- 1200 packs a year, four to a coil, for an R32 evaporator that cools and dries 270 m³/h of room-warm air.
- The four fill 275 mm between end plates.
- Datum: the rim of the drip tray below. In running, its water can rise to 10 mm under the rim. An air duct rests on the coil 166 mm above the rim.
- The tray's gutter is 55.5 mm wide from front to back, and all condensate, up to 0.9 litres an hour (estimate), must fall into it.
- Tubes: 7.0 mm copper, laced loose and expanded to 7.3 mm. Three rows of 8, at 21 mm, rows 12.7 mm apart. The middle row starts level with the rim, the outer rows 10.5 mm higher.
- The air must not carry drops off the fins.

The duct above and the water below fix the height. I let the fins hang 8 mm into the gutter, so that drops leave them below the rim, yet 2 mm above the highest water in running. That makes them 174 mm high.

The face is then 275 x 174 mm, and the air crosses it at 0.075/0.048 = 1.6 m/s, slow enough that I expect the drops to run down.

With the face fixed, I get more surface from depth. Three rows make the fin 38.1 mm deep, which still fits the gutter. A fin has about 5540 mm² a side outside its 24 collars, and the coil's 220 fins give 2 x 220 x 5540 mm² = 2.4 m².

They are punched from 0.15 mm aluminium strip and stacked, 55 to a pack. Collars drawn at the holes space them at 1.25 mm. Their 7.3 mm bore lets the tubes slide in before expansion.

CAD program (FreeCAD, mm):

```python
"""Evaporator fins.

The pack is drawn with y up and z along the tubes, from its lower edge on the side where the air enters; the drip tray's rim is at y = 8.
The constants in x and z count from the whole unit's origin, where that rim is at z = 218.
"""

import FreeCAD as App
import Part
from FreeCAD import Vector

COLLAR_BORE = 7.3
TUBE_PITCH, ROW_PITCH = 21, 12.7
FIN, FIN_PITCH = 0.15, 1.25
EVAPORATOR_X, EVAPORATOR_Z, EVAPORATOR_TUBE_Z = 33, (210, 384), 218
EVAPORATOR_LENGTH, EVAPORATOR_TUBES, EVAPORATOR_STACKS = 275, 8, 4
EVAPORATOR_ROWS = [(EVAPORATOR_X + depth * ROW_PITCH, EVAPORATOR_TUBE_Z + rise * TUBE_PITCH)
                   for depth, rise in ((0.5, 0.5), (1.5, 0), (2.5, 0.5))]  # fed at the last, against the air


def coil_tubes(rows, count):
    return [(x, z + k * TUBE_PITCH) for x, z in rows for k in range(count)]


def fin_stack(outline, tubes, length):
    """Plate fins as the press stacks them along z; the collar at each hole reaches the next fin. Several stacks make a coil."""
    count = round(length / FIN_PITCH)
    height = count * FIN_PITCH
    profile = Part.makePolygon([Vector(x, y, 0) for x, y in outline + outline[:1]])
    fin = Part.Face(profile).extrude(Vector(0, 0, FIN))
    first, *others = [fin.translated(Vector(0, 0, k * FIN_PITCH)) for k in range(count)]
    # the collars of a tube stand end to end, so each row of them is one cylinder
    collars = [Part.makeCylinder(COLLAR_BORE / 2 + FIN, height, Vector(x, y, 0)) for x, y in tubes]
    bores = [Part.makeCylinder(COLLAR_BORE / 2, height, Vector(x, y, 0)) for x, y in tubes]
    return first.multiFuse(others + collars).removeSplitter().cut(bores)


def evaporator_fin():
    (low, high), depth = EVAPORATOR_Z, len(EVAPORATOR_ROWS) * ROW_PITCH
    outline = [(0, 0), (depth, 0), (depth, high - low), (0, high - low)]
    tubes = [(x - EVAPORATOR_X, z - low) for x, z in coil_tubes(EVAPORATOR_ROWS, EVAPORATOR_TUBES)]
    return outline, tubes, EVAPORATOR_LENGTH / EVAPORATOR_STACKS


result = fin_stack(*evaporator_fin())
Part.show(result)
```
